- The sliding link between a glass lifter's frame and a removable arm, with two reaches.
- Datum: the mouth of the frame's socket, which is 41 mm square inside and at least 227 mm deep.
- The socket has two cross holes for 12 mm pins, parallel to the glass, 43 and 148 mm inside the mouth. The outer one locks the arm. The inner one holds a pad, whose pin must pass through when the arm is set in.
- Arm: a tube with a 41 mm square bore, permanently joined. It begins 110 mm outside the mouth at full reach and 5 mm outside when set in.
- Load: 1.23 kN across the arm, 607 mm outside the mouth at full reach.
- Outdoors, moved by hand.
- 800 a year.

Both neighbours have a 41 mm square bore, so one straight 40 mm square tube fits both and can't turn. It is S355 with a 4 mm wall, sawn to 315 mm.

At full reach, 118 mm sits in the socket, 110 mm is bare and 87 mm is inside the arm. Set in, it goes 223 mm deep and still clears the socket's end.

Two 12.3 mm cross holes are 105 mm apart, the same pitch as the socket's. Set in, the second hole takes the locking pin and the first lines up with the pad's pin.

The largest moment is at the mouth: 1.23 kN × 607 mm = 747 N m, about 125 MPa. The second hole then lies in the bare length, but near the neutral line when the pane is flat. With the pane upright, the hole weakens the loaded walls: 1.23 kN × 545 mm = 670 N m gives about 155 MPa there, still under half the yield.

The model, in build123d:

```python
"""Spigot, placed as at full reach. x runs outward along the arm; the mouth of the frame's socket is at x = 243."""

from build123d import *

TUBE = 50
INNER_PAD = 95
ARM_PIN = 200
ARM_STEP = ARM_PIN - INNER_PAD  # the arm is drawn out by one hole
SPIGOT, SPIGOT_WALL, SPIGOT_R = 40, 4, 5
SPIGOT_START, SPIGOT_END = 125, 440
PIN_HOLE = 12.3


def tube_section(width, height, wall, radius):
    with BuildSketch() as section:
        RectangleRounded(width, height, radius)
        RectangleRounded(width - 2 * wall, height - 2 * wall, radius - wall, mode=Mode.SUBTRACT)
    return section.sketch


section = tube_section(SPIGOT, SPIGOT, SPIGOT_WALL, SPIGOT_R)
start = SPIGOT_START
end = SPIGOT_END
holes = (ARM_PIN, ARM_PIN + ARM_STEP)

with BuildPart() as tube:
    extrude(Plane.YZ.offset(start) * section, amount=end - start, dir=(1, 0, 0))
    with Locations(*[Location((x, 0, 0), (90, 0, 0)) for x in holes]):
        Hole(PIN_HOLE / 2, TUBE)

result = tube.part
```
